A hydraulic cylinder tilts a felling head together with the tree in its grip. This is its piston rod.

- Cylinder bore 50 mm; gland seals and guide for a 28 mm rod.
- Pin to pin, the cylinder measures 474.0 mm closed and 784.3 mm open.
- Closed, the back of the piston stands 48.1 mm from the foot's pin.
- The piston is 38 mm long, with an M20 × 1.5 thread right through, and seats against a shoulder on the rod.
- The head's eye has a flat 26 mm from its pin, to which the rod is joined.
- Relief valves open at 300 bar: 59 kN pushing, 40 kN pulling.
- Rain, grit and frost, -30 to 50 °C; 600 a year.

Pushing at full length is the hard case. Taken as a bare 28 mm rod over all 784 mm, it buckles at 102 kN, against 59 kN. The barrel stiffens much of that length, so S355 is enough, and it welds well to the eye.

The closed length sets the size: 474.0 - 48.1 - 26 leaves 399.9 mm from the piston's back to the eye's flat. The thread starts 1 mm inside the piston, so nothing stands out to touch the cylinder's end.

The M20 thread runs into a relief 17.4 mm in diameter and 4 mm long, which lets the piston seat firmly on the shoulder. That is the weakest section in pulling: 40 kN on 238 mm² gives 170 MPa.

The rod is turned, ground and hard chromed to 27.94 mm, as a hard smooth face for the seals in grit and rain. A 1 mm chamfer at the shoulder spares the seals when the gland is slid on. The far end is plain and full size for friction welding. The weld burns off some 6 mm of rod and eye together, and a rod cut to its finished 398.9 mm would leave the cylinder that much short. So the blank is 6 mm longer at this end, 404.9 mm in all. Trial welds set the exact allowance, so that the piston's back ends up 399.9 + 26 = 425.9 mm from the eye's pin.

The part in FreeCAD (millimetres):

```python
"""Tilt rod."""

import FreeCAD as App
import Part
from FreeCAD import Vector
from math import cos, dist, radians, sin


def polar(r, angle, about=(0, 0)):
    return about[0] + r * cos(radians(angle)), about[1] + r * sin(radians(angle))


RUN = 0.06
LEAD_IN = 1
TILT_AT = (245, 760)
TILT_RANGE = 125
TILT_ARM, TILT_ANGLE = 175, 72
TILT_FOOT = (410, 150)
ROD_D = 28
EYE_NECK = 30
ROD_NECK = 26
CAP_T = 12
CAP_SPIGOT = 6
PISTON_L = 38
PISTON_THREAD = (20, 1.5)
BARREL_Z = EYE_NECK + CAP_T


def span(turn):
    """From pin to pin, by the joint's angle."""
    return dist(TILT_FOOT, polar(TILT_ARM, TILT_ANGLE - turn, TILT_AT))


def run_out(turn):
    return round(span(turn) - span(0), 1)


STROKE = sorted(run_out(turn) for turn in (0, TILT_RANGE))
ROD_L = round(span(0) + STROKE[0] - BARREL_Z - CAP_SPIGOT - ROD_NECK - 0.1, 1)
ROD_RELIEF = 4
BURN_OFF = 6  # what the friction weld takes from rod and eye together; trial welds set it


def section(*corners):
    """A half section (radius, z) to revolve about z."""
    points = [Vector(x, 0, z) for x, z in corners]
    return Part.Face(Part.makePolygon(points + points[:1]))


def rod(length):
    """From the piston's back at z = 0 to the eye, which is friction welded on over the rod's whole section."""
    r, thread = (ROD_D - RUN) / 2, PISTON_THREAD[0] / 2
    profile = section(
        (0, 1),
        (thread - LEAD_IN, 1),
        (thread, 1 + LEAD_IN),
        (thread, PISTON_L - ROD_RELIEF),
        (thread - 1.3, PISTON_L - ROD_RELIEF),
        (thread - 1.3, PISTON_L),
        (r - LEAD_IN, PISTON_L),
        (r, PISTON_L + LEAD_IN),
        (r, length),
        (0, length),
    )
    return profile.revolve(Vector(0, 0, 0), Vector(0, 0, 1), 360)


def make_tilt_rod():
    return rod(ROD_L + BURN_OFF)  # the blank, before it is welded to the eye


result = make_tilt_rod()
Part.show(result)
```
